Two motor controllers hang in an opening in the lower skin of a drone's right wing, on a metal plate that closes it. The skin is 1.08 thick and can't hold screws, so the opening needs a frame.

Datum: the opening's middle on the outer skin, x forward, y along the span. The opening is 85.2 x 91.2. The plate is 84 x 90 x 2, with eight holes for 2.2 x 6.5 tapping screws at x = 38 and -38, y = 13, 39 and their opposites. The controllers stand on its inner face and fill 62 x 70 in the middle; they go in and out with the plate.

Plate and controllers weigh about 0.17 kg, or 6 N at 3.8 g. The skin is slightly curved. A carbon tube 22 across runs along the span over the opening's front edge, its axis 53 ahead of the datum and about 17 inside the outer skin; the frame must clear it. Operators will open this for repairs. 120 a year.

The frame has a flat seat with the wing's curve round it on one side, and eight bosses on the other, so it is sintered in PA12, lying flat.

A flange of 95 x 101 is bonded on the inside of the skin. Within it a raised part of 84.9 x 90.9 fills the opening's edge, which centres the frame while it is glued. Its face is flat and lies 0.4 inside the outer skin, so the plate has an even seat whatever the curve does.

The window is 68 x 80. The controllers pass with 3 to spare at each side and 5 at each end, and the bosses stand just outside it.

The bosses are 6.4 across and 6.5 high. Through a 2 plate the screws reach 4.5 into them. The 1.7 pilot holes run right through, so no powder stays in.

The part in FreeCAD (millimetres):

```python
"""Right controller frame, drawn as the left one and mirrored.

The origin is the leading edge at the wing's root, with x forward, y to the left and z up;
the opening's middle on the outer skin lies at (-169, -201, -3.2).
"""

import math
import FreeCAD as App
import Part
from FreeCAD import Vector

FIT = 0.1
PLAY = 0.3
SKIN = 1.08
WING_AT, DIHEDRAL, INCIDENCE = (112, 106, 228.5), 0.6, 2.5
ROOT_CHORD, END_CHORD, PANEL, WING_SWEEP = 292, 178, 1024, 80
WING_THICK, WING_CAMBER, CREST, TRAILING_EDGE = 0.13, 0.05, 0.3, 2.4
JOINER_AT = (-4, 238.5)
SLEEVE_D = 22
SLEEVE_END = 408
INSIDE = SKIN + 2 * FIT  # the flange's bonded face lies this deep, behind the skin and its bond line
ESC_AT, ESC_PLATE, ESC_SCREWS = (-169, 201), (84, 90), [(x, y) for x in (-38, 38) for y in (-39, -13, 13, 39)]
COVER_SEAT = 0.4
BAY_GAP = 0.6
WING = App.Placement(Vector(*WING_AT), App.Rotation(Vector(1, 0, 0), DIHEDRAL) * App.Rotation(Vector(0, 1, 0), -INCIDENCE))


def peg(place, d, z0, z1, x=0, y=0):
    return Part.makeCylinder(d / 2, z1 - z0, Vector(x, y, z0)).transformed(place.toMatrix())


def slab(place, length, width, radius, z0, z1):
    """A plate with round corners about a place's z axis."""
    box = Part.makeBox(length, width, z1 - z0, Vector(-length / 2, -width / 2, z0))
    corners = [e for e in box.Edges if e.BoundBox.ZLength > (z1 - z0) / 2]
    return box.makeFillet(radius, corners).transformed(place.toMatrix())


def foil_z(s, chord, thick, camber, side):
    """Height of a NACA four-digit section's upper (1) or lower (-1) face at the fraction s of its chord."""
    half = 5 * thick * (0.2969 * math.sqrt(s) - 0.126 * s - 0.3516 * s ** 2 + 0.2843 * s ** 3 - 0.1036 * s ** 4)
    mean = camber * (1 - ((s - CREST) / (CREST if s < CREST else 1 - CREST)) ** 2)
    return chord * (mean + side * half) + side * s * TRAILING_EDGE / 2


def foil_points(chord, thick, camber, inset):
    """Points from the upper trailing edge round the nose, which lies at the origin, to the lower one."""
    def at(t):
        s = 1 - math.cos(t * math.pi / 2)
        return Vector(-s * chord, 0, foil_z(s, chord, thick, camber, 1 if t < 0 else -1))
    points = []
    for k in range(-14, 15):
        way = at(min(k / 14 + 1e-4, 1)) - at(max(k / 14 - 1e-4, -1))
        way.normalize()
        points.append(at(k / 14) + Vector(way.z * inset, 0, -way.x * inset))
    return points


def foil(nose, chord, thick, camber, inset):
    points = [nose + p for p in foil_points(chord, thick, camber, inset)]
    curve = Part.BSplineCurve()
    curve.interpolate(Points=points, Parameters=[float(k) for k in range(len(points))])
    return Part.Wire([curve.toShape(), Part.LineSegment(points[-1], points[0]).toShape()])


def wing_chord(y):
    return ROOT_CHORD + (END_CHORD - ROOT_CHORD) * y / PANEL


def wing_x(y):
    return -WING_SWEEP * y / PANEL


def wing_z(x, y, side):
    return foil_z((wing_x(y) - x) / wing_chord(y), wing_chord(y), WING_THICK, WING_CAMBER, side)


def wing_body(y0, y1, inset):
    sections = [foil(Vector(wing_x(y), y, 0), wing_chord(y), WING_THICK, WING_CAMBER, inset) for y in (y0, y1)]
    return Part.makeLoft(sections, True, True)


IN_WING = WING.inverse()


def under_wing(x, y):
    """A place on the wing's lower face, its z pointing in."""
    along = Vector(40, 0, wing_z(x + 20, y, -1) - wing_z(x - 20, y, -1))
    across = Vector(0, 40, wing_z(x, y + 20, -1) - wing_z(x, y - 20, -1))
    normal = along.cross(across)
    return App.Placement(Vector(x, y, wing_z(x, y, -1)), App.Rotation(along, normal.cross(along), normal, "ZXY"))


ESC_SEAT = under_wing(*ESC_AT) * App.Placement(Vector(0, 0, COVER_SEAT), App.Rotation())


def bay_frame(seat, length, width, window, screws):
    """Bonded on the lower skin round an opening, it gives a cover its seat and its screws their bosses"""
    y = seat.Base.y
    frame = slab(seat, length + 11, width + 11, 6, -3, 2.6).common(wing_body(y - width, y + width, INSIDE))
    frame = frame.fuse(slab(seat, length + 2 * BAY_GAP - 3 * FIT, width + 2 * BAY_GAP - 3 * FIT, 3.4, 0, 2.6)).removeSplitter()
    frame = frame.cut(slab(seat, *window, 3, -1, 4))
    frame = frame.fuse([peg(seat, 6.4, 0, 6.5, *at) for at in screws]).removeSplitter()
    frame = frame.cut([peg(seat, 1.7, -1, 7, *at) for at in screws])
    sleeve = Part.makeCylinder(SLEEVE_D / 2 + PLAY, SLEEVE_END, Vector(JOINER_AT[0], 0, JOINER_AT[1]), Vector(0, 1, 0))
    return frame.cut(sleeve.transformed(IN_WING.toMatrix())).removeSplitter()


def make_left_controller_frame():
    return bay_frame(ESC_SEAT, *ESC_PLATE, (68, 80), ESC_SCREWS)


shape = make_left_controller_frame()

result = shape.mirror(Vector(0, 0, 0), Vector(0, 1, 0))
Part.show(result)
```
